- Moving half of a hinge that lets a drone's arm drop 90°.
- Datum: the arm's axis, x outward from the hinge, z up.
- Pin: 10 mm, level, at x 0, z -27, in two bushes of 12 mm outside with 1.4 mm flanges. The fixed ears are 34 mm apart and end at x 12.
- Fixed stub: from x 12 to 23 a cone for the collar, 48.7 to 45.6 mm round, then 34 mm round to x 46, with a flat underneath at z -4, from x -17 outward. Lift is to bear there.
- Hanging stop: the fixed pocket's back wall, x -17.
- Locking collar: M45 x 2 internal thread, at x 29 to 45 when tight; it backs off 26 mm.
- Arm tube: 40 mm outside, 37 mm bore, starts at x 64, with a 4.2 mm cross hole 45 mm in.
- Leads: three, up to 5 mm, along the axis, through a cable bush (18 mm hole, 8 mm long, from x 53) and over a roller on the pin line, 25 mm round and 15.4 mm wide.
- Load: 265 N up at x 548.
- Wet; 600 a year.

The pin alone can't stop the arm from rising. The socket therefore has a cradle, open above, whose floor lies at z -4 and meets the stub's flat. It is 34.4 mm wide, 0.2 mm clear on each side.

The worst section is the neck at x 13, where the two cheeks run into the sleeve: about 355 mm³ in all. Lift bears on the end of the stub, x 46, so the pin takes 265 x 502 / 46 = 2,892 N. That bends the neck at 2,892 x 13 / 355 = 106 MPa, which calls for 7075-T6. The solid segment under the cradle, about 1,070 mm³, bears 2,892 x 25 / 1,070 = 68 MPa at x 25, where the cradle's sides begin.

The head is 31 mm wide; with both flanges it leaves 0.2 mm between the ears. A 16 mm channel parts it into two 7.5 mm cheeks, with room for the roller. Their heels reach 17 mm below the pin, so they meet the pocket's wall when the arm hangs.

The M45 x 2 thread runs from x 29 to 61, which still holds the collar after 26 mm. A 36.8 mm plug, 55 mm long, is bonded and pinned in the tube. Sleeve, thread and plug are turned in line, then the head is milled.

The part in FreeCAD (millimetres):

```python
"""End socket. Lift presses the floor of its cradle on the flat under the stub. When the arm hangs, its weight keeps the heels on the back of the stub's pocket."""

import FreeCAD as App
import Part
from FreeCAD import Vector

UP = Vector(0, 0, 1)
FORE = Vector(-1, 0, 0)
LEFT = Vector(0, -1, 0)
LEAD_IN = 0.5
FRAME_H = 50
END_PIVOT_Z = -27
TUBE_D = 40
BUSHED_HOLE = 18
PLUG_D = 36.8
PLUG_BORE = 30
PLUG_L = 55
DOWEL_IN = 45
CHANNEL_W = 16
CHANNEL_END = 13
BUSH_SEAT = 12
TONGUE = 31
TONGUE_R = 11
SLOT_R = 6.5
STUB_FLOOR = -17
STUB_FLAT = -4
END_STUB_D = 34
END_SHOULDER, END_SLEEVE_D, END_TUBE_X, CRADLE_W, END_WEB_X = 25, 42, 64, END_STUB_D + 0.4, (53, 61)
COLLAR_D = 52
COLLAR_THREAD = 45
END_THREAD_X = (29, 61)


def prism(points, along, r=0):
    """An extruded outline; r rounds all its corners, or is a radius for each."""
    radii = r if isinstance(r, list) else [r] * len(points)
    solid = Part.Face(Part.makePolygon(points + points[:1])).extrude(along)
    for point, radius in zip(points, radii):
        if radius:
            middle = point + along * 0.5
            edges = [e for e in solid.Edges if e.CenterOfMass.distanceToPoint(middle) < 1e-3]
            solid = solid.makeFillet(radius, edges)
    return solid


def half_section(outside):
    """The sketch of a turned piece from its (diameter, place along the axis) corners."""
    corners = outside + [(0, outside[-1][1]), (0, outside[0][1])]
    points = [Vector(x, d / 2, 0) for d, x in corners]
    return Part.Face(Part.makePolygon(points + points[:1]))


def block(x, y, z):
    """A block between limits; a single number is a centred size."""
    (x0, x1), (y0, y1), (z0, z1) = (v if isinstance(v, tuple) else (-v / 2, v / 2) for v in (x, y, z))
    return Part.makeBox(x1 - x0, y1 - y0, z1 - z0, Vector(x0, y0, z0))


def bore(d, depth, at, along):
    return Part.makeCylinder(d / 2, depth, at, along)


def lead_in(d, at, along):
    return Part.makeCone(d / 2 + LEAD_IN, d / 2 - LEAD_IN, 2 * LEAD_IN, at, along)


def plug_profile(shoulder):
    return [(PLUG_D, shoulder), (PLUG_D, shoulder + PLUG_L - 1), (PLUG_D - 2, shoulder + PLUG_L)]


def end_sleeve_profile():
    start, end = END_THREAD_X
    return [(END_SLEEVE_D, CHANNEL_END), (END_SLEEVE_D, start), (COLLAR_THREAD, start), (COLLAR_THREAD, end - 1.5),
        (END_SLEEVE_D, end), (END_SLEEVE_D, END_TUBE_X), *plug_profile(END_TUBE_X)]


def end_head():
    heel = END_PIVOT_Z + STUB_FLOOR
    corners = [(CHANNEL_END, STUB_FLAT), (0, STUB_FLAT), (-TONGUE_R, END_PIVOT_Z + 6), (-TONGUE_R, heel), (CHANNEL_END, heel)]
    points = [Vector(x, TONGUE / 2, z) for x, z in corners]
    return prism(points, LEFT * TONGUE, [0, 2, TONGUE_R, TONGUE_R + 1, 0])


def cradle():
    corners = [(0, -CRADLE_W / 2), (END_WEB_X[0], -CRADLE_W / 2), (END_WEB_X[0], CRADLE_W / 2), (0, CRADLE_W / 2)]
    return prism([Vector(x, y, STUB_FLAT) for x, y in corners], UP * COLLAR_D, SLOT_R)


mouth = Vector(END_TUBE_X + PLUG_L, 0, 0)
pivot = Vector(0, TONGUE / 2, END_PIVOT_Z)
dowel = Vector(END_TUBE_X + DOWEL_IN, TUBE_D / 2, 0)

part = end_head().cut(block((STUB_FLOOR, CHANNEL_END), CHANNEL_W, 2 * FRAME_H))
sleeve = half_section(end_sleeve_profile()).revolve(Vector(0, 0, 0), Vector(1, 0, 0), 360)
part = part.fuse(sleeve).removeSplitter()

cuts = [block((0, END_SHOULDER), COLLAR_D, (STUB_FLAT, COLLAR_D)), cradle()]
for d, floor in zip((BUSHED_HOLE, PLUG_BORE), END_WEB_X):
    cuts.append(bore(d, mouth.x - floor, mouth, FORE))
cuts += [
    lead_in(PLUG_BORE, mouth, FORE),
    bore(BUSH_SEAT, TONGUE, pivot, LEFT),
    lead_in(BUSH_SEAT, pivot, LEFT),
    lead_in(BUSH_SEAT, pivot + LEFT * TONGUE, LEFT * -1),
    bore(4, TUBE_D + 0.5, dowel, LEFT),
]
for tool in cuts:
    part = part.cut(tool)

result = part.removeSplitter()
Part.show(result)
```
